A toothed belt runs on the outer face of a roller carriage, beside a fixed frame plate. It needs a wall round it, made as two equal halves.

- Datum: the roller axis, on the carriage's face; x points to the motor axis, 163.7 mm away.
- Belt: outer radius 48.9 mm round the roller's pulley; it lies 6.5 to 15.5 mm above the face.
- The frame plate is 19.2 mm above the face and must not be touched as the carriage moves.
- Motor screws: a 47.14 mm square along x and y, heads 7.6 mm, shifting 2 mm either way along x.
- On the +y side a 3 mm rubber flap on the face slides in under the wall, as far as x = 4. Fully up, it also reaches 2.5 mm past the x axis at the round end, onto the -y side.
- Dust and small litter. No load but stray knocks.
- 3,000 halves a year.

A strip of 1.9 mm mild steel, laser-cut and bent, makes the wall without a tool, and it welds to the carriage's steel face. One half bent to four corners can be turned over to make the other.

Three bends follow the large pulley at an inside radius of 51.5 mm, 2.6 clear of the belt. A straight run then leads to a square end, 31 mm beyond the motor axis and 29 to its side. The screw heads reach 29.4 and 27.4 mm, so they stay inside throughout the belt's adjustment.

At 16 mm high the wall covers the belt's full width and keeps 3.2 mm from the frame plate. Over the round end, up to x = 8, one edge is cut back by 3.5 mm for the flap to slide under. On the turned-over half this cut faces outward, where it bares 3 mm of the belt's width; that is the price of a single part.

The turned-over half's round end starts 0.5 mm past the x axis. If it stood on the face there, the flap, fully up, would run 2 mm into it. So the part's other edge has a notch at that end, 3.5 mm deep and 3.5 mm long, which leaves the flap 0.5 mm over its thickness and 1.5 mm beyond its edge. On the first half the notch faces outward, and bares 3 mm of the belt's width for those 3.5 mm too.

The part in build123d (millimetres):

```python
"""Belt fence."""

import math
from functools import cache
from build123d import *

FAR = 700  # reach of a cut that goes through everything


def outline(points, radius=0):
    """A polygon with rounded corners; a third number is that corner's own radius."""
    area = sum(a[0] * b[1] - a[1] * b[0] for a, b in zip(points, [*points[1:], points[0]]))
    with BuildSketch(mode=Mode.PRIVATE) as face:
        Polygon(*[p[:2] for p in (points if area > 0 else points[::-1])], align=None)
        for p in points:
            if corner := p[2] if len(p) > 2 else radius:
                fillet(face.vertices().sort_by_distance(p[:2])[0], corner)
    return face.sketch


def folded(points, thick, radius):
    """The section of a bent sheet: the points run along one face, and the metal lies to their left."""
    ways = [(Vector(b) - Vector(a)).normalized() for a, b in zip(points, points[1:])]
    near, far = [], []
    for k, p in enumerate(points):
        before, after = ways[max(k - 1, 0)], ways[min(k, len(ways) - 1)]
        across = Vector(-before.Y - after.Y, before.X + after.X) * (thick / (1 + before.dot(after)))
        turn = before.cross(after).Z
        radii = (0, 0) if abs(turn) < 1e-9 else (radius + thick, radius) if turn > 0 else (radius, radius + thick)
        near.append((*p, radii[0]))
        far.append((p[0] + across.X, p[1] + across.Y, radii[1]))
    return outline(near + far[::-1])


def solve(rising, value, low, high):
    """Where a rising function has this value."""
    for _ in range(40):
        middle = (low + high) / 2
        low, high = (middle, high) if rising(middle) < value else (low, middle)
    return low


THIN = 1.9
BELT_PITCH = 5
BELT_TEETH = 105
MOTOR_TEETH = 16
ROLLER_TEETH = 60
MOTOR_PULLEY_R, ROLLER_PULLEY_R = (teeth * BELT_PITCH / (2 * math.pi) for teeth in (MOTOR_TEETH, ROLLER_TEETH))


def belt_length(centres):
    spread = math.asin((ROLLER_PULLEY_R - MOTOR_PULLEY_R) / centres)
    return 2 * centres * math.cos(spread) + ROLLER_PULLEY_R * (math.pi + 2 * spread) + MOTOR_PULLEY_R * (math.pi - 2 * spread)


BELT_CENTRES = solve(belt_length, BELT_TEETH * BELT_PITCH, 100, 300)
FENCE_R, FENCE_W, FENCE_END = 51.5, 16, (31, 29)  # round the roller's pulley; its height; its corner, from the motor's axis
FENCE_RELIEF = (8, 3.5)  # the side flap slides up behind its round end: from x, and depth
FENCE_NOTCH = 4  # the other edge is cut as deep at the round end, up to this y: there the flap passes the turned-over half


@cache
def make_belt_fence():
    """Half of the wall round the belt. The origin lies on the roller axis at half the wall's height, 8 mm above the carriage's face; x points to the motor axis."""
    bends = [tuple(Vector(FENCE_R / math.cos(math.radians(17)), 0).rotate(Axis.Z, angle))[:2] for angle in (163, 129, 95)]
    end, half = BELT_CENTRES + FENCE_END[0], FENCE_END[1]
    with BuildPart() as fence:
        with BuildSketch():
            add(folded([(-FENCE_R, 0.5), *bends, (end, half), (end, 0.5)], THIN, THIN))
        extrude(amount=FENCE_W / 2, both=True)
        with Locations((FENCE_RELIEF[0], 0, FENCE_RELIEF[1] - FENCE_W / 2)):
            Box(FAR, FAR, FENCE_W, align=(Align.MAX, Align.CENTER, Align.MAX), mode=Mode.SUBTRACT)
        with Locations((0, 0, FENCE_W / 2 - FENCE_RELIEF[1])):
            Box(FAR, 2 * FENCE_NOTCH, FENCE_W, align=(Align.MAX, Align.CENTER, Align.MIN), mode=Mode.SUBTRACT)
    return fence.part


result = make_belt_fence()
```
